The equipment cabinet of a site robot, 750 mm wide and 325 mm deep, needs a cover that comes off with a hand tool, since the blowers are lifted out through the top. From the cabinet's centre, M4 threads wait in the frames below at 0 and 347 mm to each side, and in each of these three rows at 0 and 120 mm to the front and back. The side frames support it from 328 mm outward, a brace supports it within 70 mm of the middle, and the front and back panels end right under it. People will lean a hand on it, say 100 N. Indoor, dusty, dry. Twenty a year.

With support on all sides and a brace in the middle, the cover can stay a flat sheet, and a folded rim would only get in the way of the side panels. It is 5052 aluminium, laser-cut to 750 × 325 mm so that it ends flush with the cabinet, with its corners just broken by a 2 mm radius.

The largest open field is about 258 × 321 mm. Under a hand of 100 N in its middle, 2 mm sheet springs down by a little under 2 mm and comes back. I accept that for a cover that one person lifts off easily.

The frames below are folded and screwed together, so their threads will not sit exactly. The nine holes are 5 mm for M4 screws, which takes up half a millimetre each way.

The part in FreeCAD (millimetres):

```python
"""Roof."""

import FreeCAD as App
import Part
from FreeCAD import Vector

WIDE = {4: 5, 5: 6.6}  # holes that take up the scatter of welded and folded frames
SKIN = 2
CAB_HALF = 375
CAB_FRONT = 135
CAB_REAR = 460
CAB_MID = (CAB_FRONT + CAB_REAR) / 2
CAB_SCREW_X = 347
ROOF_SCREW_Y = (-120, 0, 120)  # from the cabinet's middle


def holes(shape, points, d, depth=30):
    """Holes square to the plane, reaching depth to either side of it."""
    return shape.cut([Part.makeCylinder(d / 2, 2 * depth, Vector(x, y, -depth)) for x, y in points])


def panel(u0, u1, v0, v1, height, radius):
    box = Part.makeBox(u1 - u0, v1 - v0, height, Vector(u0, v0, 0))
    corners = [e for e in box.Edges if abs(e.CenterOfMass.z - height / 2) < 1e-6]
    return box.makeFillet(radius, corners)


roof = panel(-CAB_HALF, CAB_HALF, CAB_FRONT - CAB_MID, CAB_REAR - CAB_MID, SKIN, 2)
roof = holes(roof, [(k * CAB_SCREW_X, v) for k in (1, 0, -1) for v in ROOF_SCREW_Y], WIDE[4])

result = roof
Part.show(result)
```
